- Spaces plates and joint balls along the M6 bolts at both tips of a rover's balancing lever.
- Each bolt carries three: one between two aluminium lever plates 9.5 mm apart, one between a plate and the first ball, and one between two balls. All three gaps are 9.5 mm.
- The balls belong to spherical bearings with a 6 mm bore; their flat faces are 9.4 mm across. The rods round them lean up to 18°, and must not touch the spacer.
- The nut is tightened to 4 N m, which clamps the stack with about 3.3 kN.
- Links pull across the bolt, 23 mm beyond the lever, with 104 N in use and 270 N in a landing.
- Sand and splashes, without grease.
- 60 a year.

Clamping decides this part. The outside is 9.2 mm, inside the ball's 9.4 mm face, so a leaning rod never meets it. The bore is 6.1 mm, close on the bolt.

After chamfers of only 0.1 mm outside and 0.2 mm in the bore, the end face is a ring from 6.5 to 9 mm, or 30 mm². The nut's 3.3 kN presses it with about 108 MPa. The overhung links add to it at one edge: in a landing, 270 N × 23 mm = 6.2 N m, on a ring with a section modulus of 52 mm³, adds about 119 MPa. That makes 227 MPa, where the plates' 6061-T6 yields at about 275, so the 4 N m must be kept to. An outside of 8.5 mm with chamfers of 0.2 and 0.3 mm would bear 205 + 225 = 430 MPa there, mark the aluminium and lose clamp. At the opposite edge the landing outweighs the clamp by 11 MPa, so the joint just opens there. Both this gap and the 227 MPa are close enough to the limit to need a landing test.

Cold-drawn 303 stainless bears this, with a yield of about 400 MPa, and also needs no coating that would crush under the clamp. Each piece is turned and parted from cold-drawn bar, then faced to 9.5 mm, since its length sets the stack. Annealed 303 yields at about 240 MPa, too near the landing's 227. One length for all three places means nothing can be mixed up in assembly.

The part in CadQuery (millimetres):

```python
"""Link spacer."""

import cadquery as cq

CLEAR = {3: 3.4, 4: 4.5, 6: 6.1, 8: 8.2}
SPACER_D = 9.2  # just inside the ball's face of 9.4
SPACER_L = 9.5

spacer = cq.Workplane("XY").circle(SPACER_D / 2).circle(CLEAR[6] / 2).extrude(SPACER_L)

# Small chamfers leave the end faces wide enough for a landing
spacer = spacer.faces("<Z or >Z").edges(cq.selectors.RadiusNthSelector(-1)).chamfer(0.1)
spacer = spacer.faces("<Z or >Z").edges(cq.selectors.RadiusNthSelector(0)).chamfer(0.2)

result = spacer
```
